- Joins a jointer's swinging guard to its return spring. Datum: top of the ledge on which the guard turns.
- Above: the guard's aluminium boss, with a blind bore 12 mm in diameter and 19 mm deep. It must stay fixed to the guard.
- Ledge: a reamed 12 mm bore, 45 mm long, in which the post turns by 110 degrees.
- Below: a spring barrel, bored through to 82 mm down, 12.2 mm in diameter at its narrowest. A 3 mm pin crosses its bore 77.7 mm down and must turn with the post.
- Spring torque: 0.26 N·m closed, 0.42 N·m open.
- For deep rabbets the user lifts out guard and post together with one hex key; the barrel stays behind. Otherwise the guard must not lift.
- Fine wood dust. 1,500 a year.

Lifting out is what shapes this post. Its lower end has an open slit, 3.2 mm wide and 18 mm long, which drops over the barrel's 3 mm pin. It drives the barrel in both directions, yet slides straight off.

An M4 thread crosses the slit 86 mm down, just below the barrel. A cap screw there keeps the guard from rising, and is the only thing to undo.

The post is turned from 11SMnPb30 bar, 110 mm long, and blackened. The running part is 11.96 mm in diameter, for 0.04 mm of play in the ledge. The top 17 mm is 12.04 mm, a press fit in the guard's boss. Chamfers at both ends lead it in.

The 11.96 mm runs right up to the datum, and the post widens over the first 1 mm above it, inside the guard's boss. If it widened over the last 1 mm below the datum instead, it would be too thick for the top 0.5 mm of the ledge's bore, by up to 0.04 mm, and could wedge there and hold the guard open over the knives.

The torque is small: at 0.42 N·m the pin pushes on each prong with about 50 N.

CAD program (FreeCAD, mm):

```python
"""Guard post."""

import FreeCAD as App
import Part
from FreeCAD import Vector

POST_D = 12
POST_TOP = 18
POST_LOW = -92
DRIVE_D = 3
SLIT_W = DRIVE_D + 0.2
SLIT_TOP = -74
KEEPER_Z = -86

POST_PROFILE = [(0, POST_LOW), (5.3, POST_LOW), (5.98, POST_LOW + 0.7), (5.98, 0), (6.02, 1), (6.02, POST_TOP - 1.5), (5.5, POST_TOP), (0, POST_TOP)]  # pressed into the guard; widens only above the ledge

points = [Vector(x, 0, z) for x, z in POST_PROFILE]
profile = Part.Face(Part.makePolygon(points + [points[0]]))
pin = profile.revolve(Vector(0, 0, 0), Vector(0, 0, 1), 360)

slit = Part.makeBox(
    SLIT_W, 2 * POST_D, SLIT_TOP - POST_LOW,
    Vector(-SLIT_W / 2, -POST_D, POST_LOW),
)
keeper_hole = Part.makeCylinder(
    4 / 2, 2 * POST_D, Vector(-POST_D, 0, KEEPER_Z), Vector(1, 0, 0)
)

result = pin.cut(slit).cut(keeper_hole)
Part.show(result)
```
